The front wall of a 540 mm wide RF case carries its connectors. Coordinates are (x,z) in mm, from mid-width and the 2 mm cover's outer face.

- Base plate: inner face z 180.
- M4 nuts behind: (0/±90/±180,171), (±30/±90,152), (±141,17.5/68/141), (±143.5,156), (±259,30/91/152).
- M3 cover screws: x 0/±190, 11 behind the front face.
- RF jacks (±156,108.5): 14 mm core, M3 on 23 square, clamped to a 44 mm block behind; 200 N sideways, 33 out.
- From each jack: M3 standoffs 67.5 inboard and 23 outboard, ±19; M8 switch 36 inboard.
- RJ45, 18.5x23: (-22.5/-42,25), M2 at ±15 vertically.
- Round socket, 21 mm: (3,26), M2 on 21.4 square.
- D-sub 9: (38,26). SMA: (15/-5,53.5).
- 3 mm lamps, four each: from (32.7,48.5) and (-53.8,48.5) every 5.7 across; from (-57.7,16.5) every 5 up.
- M2.5 lamp-board screws: (27.1,48.5), (69.7,52.5), (-59.4,48.5), (-16.8,52.5), (-66.7,9.5/37.5).
- Air in: 160 m³/h, openings 5 mm at most.
- 300 yearly.

This panel needs several hundred holes, so it is punched from 2 mm 5052-H32 sheet and then bent. The web is 540 x 178 mm. Three tabs, 18 mm deep, turn inward along the cover edge and hold clinch nuts for the cover screws. Reliefs 2 mm wide free the ends of each bend.

Air enters through 529 holes of 4 mm at 6 mm pitch, which leaves 2 mm webs. Their 6,650 mm² passes 160 m³/h at 6.7 m/s.

The two RJ45 sockets sit 19.5 mm apart. Each needs a 19.5 mm wide cut-out, so the two become one opening of 39 x 23.5 mm. The SMA holes are D-shaped to stop the jacks turning.

The M2 and M2.5 holes are countersunk 1.0 and 1.3 mm deep, within the sheet. The jack holes are 14.5 mm, so flange and block clamp solid sheet all round. A conversion coat keeps the joints conductive.

The model, in CadQuery:

```python
"""Front panel."""

from math import sqrt
import cadquery as cq

WIDTH, DEPTH, HEIGHT = 540, 292, 185
SHEET = 2
PLATE = 5
FLANGE = 18
END, BACK, CEILING, BEND = WIDTH / 2, DEPTH / 2, HEIGHT - PLATE, 2 * SHEET
WEB_Z = SHEET + BEND
PANEL_FLANGES = [(-251, -132.5), (-19, 19), (132.5, 251)]
VENT_D, VENT_PITCH, MIDDLE_VENT_XZ, SIDE_VENT_XZ = 4, 6, (0, 106.5), (103, 44)
VENT_ROW = VENT_PITCH * sqrt(3) / 2
CLEAR = {2: 2.4, 2.5: 2.9, 3: 3.4, 4: 4.5, 5: 5.5, 6: 6.6}
COUNTERSINK = {2: 4.4, 2.5: 5.5, 3: 6.3, 4: 9.4}
CLINCH = {3: 4.2, 4: 5.4}  # holes for self-clinching nuts and standoffs
INPUT_X, INPUT_Z = 156, 108.5
JACK_PITCH = 23
JACK_HOLE = 14.5
GUARD_HOLES = [(x, y) for x in (-67.5, 23) for y in (-19, 19)]
SWITCH_X = -36
SWITCH_HOLE = 8.2
NETWORK_XZ, NETWORK_NOSE, NETWORK_PITCH = [(-22.5, 25), (-42, 25)], (18.5, 23), 30
POWER_XZ, POWER_D, POWER_PITCH = (3, 26), 21, 21.4  # circular plastic socket, shell 11
DSUB_XZ, DSUB_PITCH = (38, 26), 25  # D-sub 9
TRIGGER_XZ, TRIGGER_D, TRIGGER_FLAT = [(15, 53.5), (-5, 53.5)], 6.35, 2.65  # SMA, 1/4-36 UNS, in a D-hole
STATUS_XZ, STATUS_LAMPS, STATUS_HOLES = [(32.7, 48.5), (-53.8, 48.5)], [(5.7 * i, 0) for i in range(4)], [(-5.6, 0), (37, 4)]
FAN_LAMP_XZ, FAN_LAMPS, FAN_LAMP_HOLES = (-57.7, 16.5), [(0, 5 * i) for i in range(4)], [(-9, -7), (-9, 21)]
LAMP_HOLE = 3


def both(points):
    """The places of the right-hand side, then their twins on the left."""
    return points + [(-x, z) for x, z in points]


def around(places, points):
    return [(px + x, pz + z) for px, pz in places for x, z in points]


def square(pitch):
    return [(x * pitch / 2, y * pitch / 2) for x in (-1, 1) for y in (-1, 1)]


def vents(columns, rows, short_first):
    """A centred field of staggered holes, its rows long and short in turn."""
    counts = [columns - (row + short_first) % 2 for row in range(rows)]
    return [((i - (n - 1) / 2) * VENT_PITCH, (row - (rows - 1) / 2) * VENT_ROW) for row, n in enumerate(counts) for i in range(n)]


RAIL_XS, ROOF_XS, END_ZS, END_X, WALL_X = range(-180, 181, 90), range(-90, 91, 60), (30, 91, 152), 259, 141
RAIL_Z = 171
ROOF_SCREW_Z = 152
RAIL_FRONT = [(x, RAIL_Z) for x in RAIL_XS]
ROOF_FRONT = [(x, ROOF_SCREW_Z) for x in ROOF_XS]
END_FRONT = [(END_X, z) for z in END_ZS]
WALL_FRONT = [(WALL_X, 17.5), (WALL_X, 68), (WALL_X, 141), (143.5, 156)]
FRONT_COVER = [(x, -135) for x in (-190, 0, 190)]
FRONT_SCREWS = RAIL_FRONT + ROOF_FRONT + both(WALL_FRONT)
INPUT = [(INPUT_X, INPUT_Z)]
CABLE_SWITCHES = both(around(INPUT, [(SWITCH_X, 0)]))
NETWORK_HOLES = [(0, NETWORK_PITCH / 2), (0, -NETWORK_PITCH / 2)]
DSUB_HOLES = [(DSUB_PITCH / 2, 0), (-DSUB_PITCH / 2, 0)]
SOCKET_SCREWS = around(NETWORK_XZ, NETWORK_HOLES) + around([POWER_XZ], square(POWER_PITCH))
LAMP_SCREWS = around(STATUS_XZ, STATUS_HOLES) + around([FAN_LAMP_XZ], FAN_LAMP_HOLES)
PANEL_VENTS = around([MIDDLE_VENT_XZ], vents(21, 15, True)) + both(around([SIDE_VENT_XZ], vents(9, 13, False)))


def slab(low, high):
    size = [b - a for a, b in zip(low, high)]
    return cq.Workplane("XY").box(*size, centered=False).translate(low)


def front(x=0, z=0):
    return cq.Workplane("XZ", origin=(x, -BACK, z))


def flange(left, right):
    """A square bend of inside radius SHEET and its leg, below the web."""
    y = BEND - BACK  # the bend's centre is at (y, WEB_Z)
    outer, inner = BEND / sqrt(2), (BEND - SHEET) / sqrt(2)
    return (
        cq.Workplane("YZ", origin=(left, 0, 0))
        .moveTo(-BACK, WEB_Z)
        .threePointArc((y - outer, WEB_Z - outer), (y, SHEET))
        .lineTo(FLANGE - BACK, SHEET)
        .lineTo(FLANGE - BACK, 2 * SHEET)
        .lineTo(y, 2 * SHEET)
        .threePointArc((y - inner, WEB_Z - inner), (SHEET - BACK, WEB_Z))
        .close()
        .extrude(right - left)
    )


def panel_blank():
    panel = slab((-END, -BACK, SHEET), (END, SHEET - BACK, CEILING))
    for left, right in PANEL_FLANGES:
        panel = panel.cut(slab((left, -BACK, 0), (right, 0, WEB_Z)))
        for relief in (left - SHEET, right):
            panel = panel.cut(slab((relief, -BACK, 0), (relief + SHEET, 0, WEB_Z + SHEET / 2)))
        panel = panel.union(flange(left, right))
    return (
        panel.copyWorkplane(cq.Workplane("XY", origin=(0, 0, WEB_Z)))
        .pushPoints(FRONT_COVER)
        .hole(CLINCH[3], PLATE)
    )


def network_cutter(x, z):
    return front(x, z).rect(NETWORK_NOSE[0] + 1, NETWORK_NOSE[1] + 0.5).extrude(-SHEET)


def dsub_cutter(grow):
    outline = (
        cq.Sketch()
        .trapezoid(18.8 + 2.4 * grow, 9.2 + 2 * grow, 80)
        .vertices()
        .fillet(2.6 + grow)
    )
    return front(*DSUB_XZ).placeSketch(outline).extrude(-SHEET)


def trigger_cutter(x, z, grow):
    radius, flat = TRIGGER_D / 2 + grow, TRIGGER_FLAT + grow
    half = sqrt(radius**2 - flat**2)
    return (
        front(x, z)
        .moveTo(-half, -flat)
        .threePointArc((0, radius), (half, -flat))
        .close()
        .extrude(-SHEET)
    )


panel = (
    panel_blank()
    .copyWorkplane(front())
    .pushPoints(FRONT_SCREWS + both(END_FRONT))
    .hole(CLEAR[4], PLATE)
    .pushPoints(both(INPUT))
    .hole(JACK_HOLE, PLATE)
    .pushPoints(both(around(INPUT, square(JACK_PITCH))) + around([DSUB_XZ], DSUB_HOLES))
    .hole(CLEAR[3], PLATE)
    .pushPoints(both(around(INPUT, GUARD_HOLES)))
    .hole(CLINCH[3], PLATE)
    .pushPoints(CABLE_SWITCHES)
    .hole(SWITCH_HOLE, PLATE)
    .pushPoints([POWER_XZ])
    .hole(POWER_D + 0.5, PLATE)
    .pushPoints(around(STATUS_XZ, STATUS_LAMPS) + around([FAN_LAMP_XZ], FAN_LAMPS))
    .hole(LAMP_HOLE, PLATE)
)
for x, z in NETWORK_XZ:
    panel = panel.cut(network_cutter(x, z))
panel = panel.cut(dsub_cutter(0.5))
for x, z in TRIGGER_XZ:
    panel = panel.cut(trigger_cutter(x, z, 0.1))

result = (
    panel.copyWorkplane(front())
    .pushPoints(SOCKET_SCREWS)
    .cskHole(CLEAR[2], COUNTERSINK[2], 90, PLATE)
    .pushPoints(LAMP_SCREWS)
    .cskHole(CLEAR[2.5], COUNTERSINK[2.5], 90, PLATE)
    .pushPoints(PANEL_VENTS)
    .hole(VENT_D, PLATE)
)
```
